A small toy robot's left thigh needs an armour plate on its front. A child pushes it on by hand; after that it only takes knocks.

Measure x outward from the thigh's middle, y along the thigh toward the hip, and z away from the thigh.

1. The thigh's keying tab is 6 mm wide, runs from y −6.3 to 2.7 and rises to z 6.2. It shows through the armour.
2. A 3 mm peg stands at x 0, y 11, from a shoulder at z 1.4, and is 3 mm long. It is made to press into a 3 mm hole: 3.04 mm thick over its first 1 mm and 2.95 mm beyond, with four crush ribs that measure 3.2 mm across.
3. The knee's armour begins below y −2.6.
4. The hip joint moves on the body side. Stay out of x < −2.5 beyond y 16.5, with the border falling to y 13.5 at x −16.
5. No edge may be sharp to the hand.

60,000 a year.

One peg holds the plate and the tab stops it turning, so the part needs only a hole and a slot. The slot leaves 0.15 mm round the tab. The 3 mm hole starts on the peg's shoulder at z 1.4 and is 4.2 deep, in a 5.2 mm boss under the crown.

The body is a curved shell with walls of about 1.4 mm, some 28 mm wide, 30 long and 7 high. It is open underneath, so ABS can be injection moulded with one straight pull and no side core. The curved crown stiffens the thin wall against knocks.

The upper corner on the body side is cut away for the hip, which leaves a tongue on the outer side only. The lower edge slopes from y −2.35 at the rim to about −2.2 at the crown, which leaves a gap of at least 0.25 mm at the rim and 0.4 mm at the crown to the knee's armour. A panel sunk by 0.3 mm frames the tab.

Square edges would be sharp to the hand and miss need 5. So the rim, the lower edge, the slot and the hip's cut have an outer bevel of about 0.3 mm, and the tongue's corner at x −2.2, y 27.5 has a radius of 1 mm. The top of the tongue's end needs no bevel, as it meets the sloping crown at a blunt 130° or so. The inner edges stay square: they face the thigh, away from the hand that pushes the plate on. The mould parts along the top of the rim's bevel, so one straight pull still does.

CAD program (FreeCAD, mm):

```python
"""Left thigh guard."""

import math
import FreeCAD as App
import Part
from FreeCAD import Vector

DRAFT = 0.8
LEAD_IN, SEAT = 0.35, 2.3
SEAM = 0.3  # the depth of a moulded seam or sunk panel
PEG = 3
GUARD_TAB, GUARD_JOINT = (-6.3, 2.7, 3), -2.5  # the tab's ends and half width; where the two guards meet
THIGH_GUARD_PEG = 11
THIGH_GUARD_ROWS = [(-3, 12.2, 3.6), (4, 13.2, 5.8), (12, 14, 7), (20, 13.8, 6.6), (25, 12.6, 5), (27.5, 10.5, 3)]  # along, half width, height

SLOPE = math.tan(math.radians(DRAFT))
HERE = App.Placement()
SIDE = App.Placement(Vector(0, 0, 0), App.Rotation(Vector(1, 1, 1), 120))  # outlines in (y, z), stacked along x
PLAN = App.Placement(Vector(0, 0, 0), App.Rotation(Vector(1, 0, 0), -90) * App.Rotation(Vector(0, 0, 1), 180))  # outlines in (-x, z), stacked along y


def closed(arcs):
    edges = []
    for arc, after in zip(arcs, arcs[1:] + arcs[:1]):
        if len(arc) == 3:
            edges.append(Part.Arc(*arc).toShape())
        edges.append(Part.LineSegment(arc[-1], after[0]).toShape())
    return Part.Wire(edges)


def anticlockwise(points):
    area = sum(a[0] * b[1] - a[1] * b[0] for a, b in zip(points, points[1:] + points[:1]))
    return points if area >= 0 else points[::-1]


def poly(corners):
    """A polygon through corners (x, y) or (x, y, radius)."""
    corners = anticlockwise(list(corners))
    points = [Vector(c[0], c[1], 0) for c in corners]
    ways = [(b - a).normalize() for a, b in zip(points, points[1:] + points[:1])]

    def wire(inset):
        moved = []
        for k, point in enumerate(points):
            a, b = (Vector(-way.y, way.x, 0) for way in (ways[k - 1], ways[k]))
            moved.append(point + (a + b) * (inset / (1 + a.dot(b))))
        arcs = []
        for k, (corner, point) in enumerate(zip(corners, moved)):
            if len(corner) < 3 or not corner[2]:
                arcs.append([point])
                continue
            a, b = ways[k - 1], ways[k]
            turn = math.atan2(a.cross(b).z, a.dot(b))
            radius = max(corner[2] - inset * math.copysign(1, turn), 0.15)
            room = 0.49 * min((point - moved[k - 1]).Length, (moved[(k + 1) % len(moved)] - point).Length)
            run = min(radius * math.tan(abs(turn) / 2), room)
            arcs.append([point - a * run, point + (b - a).normalize() * (run * math.tan(abs(turn) / 4)), point + b * run])
        return closed(arcs)
    return wire


def paired(half):
    """Corners of the +x half, and their mirror image."""
    return [*half, *((-c[0], *c[1:]) for c in reversed(half))]


def rect(x0, y0, x1, y1):
    return poly([(x0, y0), (x1, y0), (x1, y1), (x0, y1)])


def disc(centre, diameter):
    return lambda inset: Part.Wire([Part.Circle(Vector(centre[0], centre[1], 0), Vector(0, 0, 1), diameter / 2 - inset).toShape()])


def lofted(levels, on=HERE, smooth=False):
    """A solid through levels (z, outline, inset)."""
    wires = []
    for z, outline, inset in levels:
        place = on * App.Placement(Vector(0, 0, z), App.Rotation())
        wires.append(outline(inset).transformed(place.toMatrix()))
    return Part.makeLoft(wires, True, not smooth, False, 8)


def window(outline, z0, z1, waist=0.0):
    """A cut right through, narrowest at the waist, where the mould's halves meet."""
    return lofted([(z, outline, -SLOPE * abs(z - waist)) for z in sorted({z0, waist, z1})])


def engrave(body, outline, mouth, floor):
    """Seams and sunk panels that follow the faces of a body, as far down as floor."""
    sunk = body.translated(Vector(0, 0, math.copysign(SEAM, floor - mouth)))
    return lofted([(mouth, outline, 0), (floor, outline, SLOPE * abs(floor - mouth))]).cut(sunk)


def straight(outline, z0, z1, on=HERE):
    return lofted([(z0, outline, 0), (z1, outline, 0)], on)


def holes(place, mouth, floor, size=PEG):
    """Holes with a lead-in and a straight seat; beyond the seat they narrow by the draft."""
    x, y = place
    beyond = floor - mouth - LEAD_IN - SEAT
    lead_in = Part.makeCone((size + LEAD_IN) / 2, size / 2, LEAD_IN, Vector(x, y, mouth))
    seat = Part.makeCylinder(size / 2, SEAT, Vector(x, y, mouth + LEAD_IN))
    taper = Part.makeCone(size / 2, size / 2 - SLOPE * beyond, beyond, Vector(x, y, floor - beyond))
    return lead_in.multiFuse([seat, taper])


def section(half, height):
    return poly(paired([(half + 0.5, -3), (half - 0.2, 0.36 * height, 4), (0.5 * half, height, 14)]))


def rows(wall):
    return [(along - wall * (along == THIGH_GUARD_ROWS[-1][0]), section(half, height), wall) for along, half, height in THIGH_GUARD_ROWS]


def beside(corners):
    """Levels of a bevel's tool, which follow the rows and end just past them."""
    return [(1.002 * along, poly(corners(half, height)), 0) for along, half, height in THIGH_GUARD_ROWS]


lower, upper, slot = section(*THIGH_GUARD_ROWS[0][1:]), section(14.4, 7), rect(-3.15, -10, 3.15, 0)

part = lofted(rows(0), PLAN, smooth=True)
part = part.cut(Part.makeBox(40, 40, 5, Vector(-20, -10, -5)))

# bevels of about 0.3, so that no outer edge is sharp: the rim's flanks and its two ends, the lower edge, the slot, and the hip's cut
part = part.common(lofted(beside(lambda half, height: paired([(half - 1.3, -1), (half + 4.7, 5), (half + 4.7, 12)])), PLAN, smooth=True))
for corners in ([(26.2, -1), (28.5, -1), (28.5, 1.3)], [(-1.05, -1), (-4, 1.95), (-4, -1)]):
    part = part.cut(straight(poly(corners), -20, 20, SIDE))
part = part.common(lofted([(along, lower, inset) for along, inset in ((-4, 0.45), (-2.6, 0.45), (5, -7.15), (30, -7.15))], PLAN))
part = part.cut(lofted([(-0.4, slot, 0), (1, slot, -1.4)], App.Placement(Vector(0, 2.7, 5.45), App.Rotation(Vector(1, 0, 0), 18))))
bevel = lofted(beside(lambda half, height: [(2.7, -1), (2.7, height - 0.9), (1.3, height + 0.5), (20, height + 0.5), (20, -1)]), PLAN, smooth=True)
hip = App.Placement(Vector(0, 16.48, 0), App.Rotation(Vector(0, 0, 1), 12.3)) * PLAN
bevel = bevel.cut(lofted([(-20, upper, -19.65), (0.5, upper, 0.85)], hip))
part = part.cut(bevel)

part = part.cut(engrave(part, poly(paired([(4.4, -2.8), (4.4, 1.5), (5.6, 6, 0.8)])), 8, 1))  # the panel round the tab

cavity = lofted(rows(1.4), PLAN, smooth=True)
cavity = cavity.cut(window(disc((0, THIGH_GUARD_PEG), 5.2), 1.4, 8, waist=1.4))
part = part.cut(cavity)

# trims the guard at the joint between the two, and opens the slot for the thigh's tab
joint = GUARD_JOINT + 0.1
part = part.cut(straight(poly([(joint, -1), (joint + 0.5, 10), (joint - 30, 10), (joint - 30, -1)]), -20, 20, SIDE))
part = part.cut(window(rect(-GUARD_TAB[2] - 0.15, GUARD_TAB[0] - 0.15, GUARD_TAB[2] + 0.15, GUARD_TAB[1] + 0.15), 0, 10))

part = part.cut(window(poly(paired([(4.25, -3), (2.95, -1.7)])), 0, 8))  # bevels the corners of the slot's mouth
part = part.cut(window(poly([(3, 30), (3, 28), (-2.2, 27.5, 1), (-2.2, 16, 1.5), (-7, 15, 2), (-16, 13), (-16, 30)]), 0, 8))  # clears the hip, and rounds the tongue's corner
part = part.cut(holes((0, THIGH_GUARD_PEG), 1.4, 5.6))

result = part
Part.show(result)
```
